Job: an insulating partition beside and between two lithium cell blocks, up to 205 V. Bare sense taps stand 2 mm out of the blocks' faces, which are 7 mm apart.

Sizes in mm, lengthwise from the blocks' middle, z from half height:

- Cross walls at ±226, 1 thick, have slots 12.3 high and 1.1 wide: at z = +11 in the front wall, z = -11 in the rear one.
- Free height between floor and lid films: 59.4.
- At the front a fuse and its holder cross the partition's plane below z = -1.5, from 205.6 outward.
- At the rear, cables cross above z = 0.
- Thin sleeved leads, up to 3 thick, also cross: 220 in front of the middle at z = +21.75, and 218 behind it at z = -21.75.
- A pad in the floor, 1.6 above the steel (z = -30.2), has its top's edge 204.2 in front of the middle.
- The partition is lowered in 3.5 ahead of its place, then slid back into the rear slot. The front wall follows.
- Flame-retardant; 24,000 a year.

Between the blocks only 3 mm of air would part the bare taps. A sheet of flame-retardant polycarbonate, 0.8 mm thick, stands in the middle and leaves 1.1 mm to the taps on each side. It is flat, so a steel-rule die cuts it from film.

The main plate is 409 x 59.2 mm, which fills the free height less 0.2 mm. It ends 1.1 mm short of the fuse's holder. From there an arm 18 mm high runs on to each wall: at the front above the fuse, at the rear below the cables. Its other edge, at z = +20 in front and -20 behind, stays 0.25 mm off the thin leads. A 12 mm tongue on each arm goes through the wall's slot, so the walls hold the sheet without any fastener.

The plate's corners have an 8 mm radius. As the sheet is lowered 3.5 mm ahead of its place, a square corner would land on the floor's pad; the rounded one clears it, but by only 0.08 mm once the sheet rests on the floor's film. If it touches, cut the corners with a 9 mm radius instead: they then clear the pad by 0.46 mm.

The part in build123d (millimetres):

```python
"""Barrier, drawn lying flat: x runs rearward from the blocks' middle, y is the height from half height (z in the brief)."""

from build123d import *

SIDES = (1, -1)
MODULE_H = 62.4
CASE = 1
TOP = MODULE_H / 2
INSIDE = TOP - CASE
FRONT_WALL_Y = 28
MIDDLE_WALL_Y = 480
HOLDER_L = 409
LINER_T = 0.5
BARRIER_T = 0.8
HOLDER_PLAY, HOLDER_CORNER_R = 0.1, 8  # the corner clears the floor's pad as the sheet goes in
HOLDER_H = 2 * (INSIDE - LINER_T - HOLDER_PLAY)
BLOCK_ROOM = MIDDLE_WALL_Y - FRONT_WALL_Y
ARM_Z = 11
ARM_W = 18
ARM_END = BLOCK_ROOM / 2 - 0.3
TONGUE_W = 12
TONGUE_L = 2.5


def holder_outline(hand=1):
    """A plate with an arm and a tongue at each end, for the slots in the cross walls."""
    with BuildSketch() as outline:
        RectangleRounded(HOLDER_L, HOLDER_H, HOLDER_CORNER_R)
        for s in SIDES:
            with Locations((s * ARM_END / 2, -s * hand * ARM_Z)):
                Rectangle(ARM_END, ARM_W)
                RectangleRounded(ARM_END + 2 * TONGUE_L, TONGUE_W, 1)
    return outline.sketch


with BuildPart() as barrier:
    extrude(holder_outline(), BARRIER_T)

result = barrier.part
```
